Oil from a battery cabinet's packs falls through a fixed 42.4 mm riser into a sump, at 25 l/min and without pressure. Wanted is the pipe that takes it down into the tank. Heights count from the tank's inner floor. The stainless lid lies from 324 to 332 mm, with a 42.6 mm hole, and the riser ends at 405 mm. A rubber sleeve of 42 mm bore bridges the gap and must grip 30 mm of the pipe. For service the sleeve is slid away and the tank lifted by 38 mm under the riser. The oil stands at least 130 mm high while the pump runs. It must enter without beating in air, yet the air above it has to breathe back up through the riser as the oil warms and rises. Output is 500 cabinets a year.

The riser's own tube, 42.4 x 2 mm in 304 stainless, fits the lid's hole and the sleeve, and it welds to the lid. I saw it to 342 mm.

Its foot stands 23 mm above the floor, always more than 100 mm under the oil, so the stream doesn't splash. Its top reaches 365 mm. That gives the sleeve 33 mm above the lid and leaves 40 mm to the riser, so the tank still has 2 mm to spare when it is lifted.

With the foot drowned, the air in the tank would be shut in. One 6 mm hole through the wall, 7 mm below the lid, lets it into the pipe. At 25 l/min the oil runs down the wall of the 38 mm bore as a film a few millimetres thick, so air can pass up the middle. Below the oil's level the pipe is full, and there the oil sinks at 0.36 m/s, faster than bubbles rise. Air that the film beats in inside the pipe is therefore carried into the tank: the drowned foot stops the splash, but not all the air. The tank's baffle must lead the oil round to the pump's inlet, so that these bubbles rise out on the way.

The part in FreeCAD (millimetres):

```python
"""Down tube. Ends short of the return riser, so that the sump can be lifted with the riser in place.
z = 0 is the tube's foot, 23 mm above the tank's inner floor. DOWN_TUBE_Z and SUMP_VENT_Z count from the ground under the cabinet, 147 mm below that floor."""

import FreeCAD as App
import Part
from FreeCAD import Vector

SKID_H = 110
SOLE_T = 22
FRAME_Z = SKID_H + SOLE_T
FLOOR_T = 4
FLOOR_Z = FRAME_Z + FLOOR_T
SUMP_H = 335
DOWN_TUBE_Z = (170, 512)
RISERS = {"Return": (42.4, 2)}  # tube, wall
SUMP_VENT, SUMP_VENT_Z = 6, FLOOR_Z + SUMP_H - 7  # in the down tube, whose foot stands in the oil: the sump breathes through it and the return riser

(d, wall), (foot, top) = RISERS["Return"], DOWN_TUBE_Z
tube = Part.makeCylinder(d / 2, top - foot)
bore = Part.makeCylinder(d / 2 - wall, top - foot)
vent = Part.makeCylinder(SUMP_VENT / 2, d, Vector(0, 0, SUMP_VENT_Z - foot), Vector(1, 0, 0))

result = tube.cut(bore).cut(vent)
Part.show(result)
```
